This part closes the rear of a small indoor tractor's cabinet, from the tower down over the battery hood. Measured from the cabinet's lower front edge (y back, z from the floor), it fits between two side sheets 387 mm apart and follows their outline: from the top sheet's end at y 300, z 720 down to z 420, back to y 720 and down to z 195, with corner radii of 15 and 40 mm. Through the tower a fitter must reach gear screws up to 146 mm either side of the middle, z 453 to 675; through the hood, two batteries 330 by 197 mm together and hold-down screws at y 390 and 618. A cover of 364 by 282 mm, centred at z 578, has M5 screws at x ±172 and z ±125 and 0; a lid of 378 by 292 mm, centred at y 506, has them at x ±180 and y ±130 and 0. A 22 mm charging socket sits at z 300. We need 150 a year.

One sheet can make the whole step, which saves two welded seams along the hood. I use 1.5 mm DC01, laser-cut flat with all its openings and then bent at the two corners on a press brake with radius punches, since a roll slim enough for the 15 mm corner would bow; it is welded to its neighbours and powder-coated with them.

The hood opening is 336 by 268 mm. Both batteries pass it side by side, and a key reaches the hold-down screws at y 390 and 618. The tower opening, 320 by 264 mm, reaches 14 mm past the outermost gear screws on each side. The covers overlap their openings by 9 to 22 mm all round.

An M5 thread would find less than two turns in 1.5 mm of steel, so the twelve screw places are 6.4 mm holes for self-clinching nuts. They stand outside the openings, with about 10 mm of sheet left beside the lid's outermost ones. The socket gets a 22.3 mm hole in the rear face.

The part in build123d (millimetres):

```python
"""Cabinet back."""

import math
from build123d import *

def sin(degrees):
    return math.sin(math.radians(degrees))


def tan(degrees):
    return math.tan(math.radians(degrees))


CLINCH = {4: (5.4, 7.9), 5: (6.4, 8.7)}  # self-clinching nuts: hole, body
WIDTH = 390
LENGTH = 720
BAND_Z = 125
BAND_H = 70
DECK_Z = BAND_Z + BAND_H
SKIN = 1.5  # the cabinet's sheet
TOWER_Y, HOOD_Z, BACK_R, NOOK_R, SEAM_Z = 300, 420, 40, 15, 720  # tower's back and battery hood
REAR_LINE = [(TOWER_Y, SEAM_Z), (TOWER_Y, HOOD_Z, NOOK_R), (LENGTH, HOOD_Z, BACK_R), (LENGTH, DECK_Z)]
BARREL_HOLE = 22.3
DOOR_OPENING = (320, 264)
DOOR_Z = 578
DOOR_SCREWS = [(x, z) for x in (-172, 172) for z in (-125, 0, 125)]
LID_OPENING = (336, 268)
LID_Y = 506
LID_SCREWS = [(x, y) for x in (-180, 180) for y in (-130, 0, 130)]
SOCKET_Z = 300
CUT = Mode.SUBTRACT


def path(corners, closed=False):
    """Lines and arcs through corners (u, v) or (u, v, radius)."""
    spots, turns, edges = [Vector(*c[:2]) for c in corners], [], []
    for k, (here, corner) in enumerate(zip(spots, corners)):
        if len(corner) < 3:
            turns.append([here])
            continue
        back, on = (spots[k - 1] - here).normalized(), (spots[(k + 1) % len(spots)] - here).normalized()
        half, r = back.get_angle(on) / 2, corner[2]
        turns.append([here + back * r / tan(half), here + (back + on).normalized() * (r / sin(half) - r), here + on * r / tan(half)])
    for k, turn in enumerate(turns):
        if (k or closed) and (turn[0] - turns[k - 1][-1]).length > 1e-6:
            edges.append(Edge.make_line(turns[k - 1][-1], turn[0]))
        if len(turn) == 3:
            edges.append(Edge.make_three_point_arc(*turn))
    return edges


def outline(corners):
    return Face(Wire(path(corners, closed=True)))


def strip(corners, t):
    """The section of a bent sheet: one face follows the corners, and the metal lies t to their left."""
    spots = [Vector(*c[:2]) for c in corners]
    lefts = [Vector(0, 0, 1).cross(b - a).normalized() for a, b in zip(spots, spots[1:])]
    other = []
    for here, corner, a, b in zip(spots, corners, [lefts[0], *lefts], [*lefts, lefts[-1]]):
        there = here + (a + b) * t / (1 + a.dot(b))
        other.append((there.X, there.Y, *[r - t * math.copysign(1, a.cross(b).Z) for r in corner[2:]]))
    return outline([*corners, *reversed(other)])


with BuildPart() as part:
    with BuildSketch(Plane.YZ):
        add(strip(REAR_LINE, -SKIN))
    extrude(amount=WIDTH / 2 - SKIN, both=True)
    for face, opening, screws in ((Plane.XZ.shift_origin((0, 0, DOOR_Z)).offset(-TOWER_Y), DOOR_OPENING, DOOR_SCREWS), (Plane((0, LID_Y, HOOD_Z)), LID_OPENING, LID_SCREWS)):
        with BuildSketch(face):
            RectangleRounded(*opening, 10)
            with Locations(screws):
                Circle(CLINCH[5][0] / 2)
    with BuildSketch(Plane.XZ.offset(-LENGTH)):
        with Locations((0, SOCKET_Z)):
            Circle(BARREL_HOLE / 2)
    extrude(amount=2 * SKIN, both=True, mode=CUT)

result = part.part
```
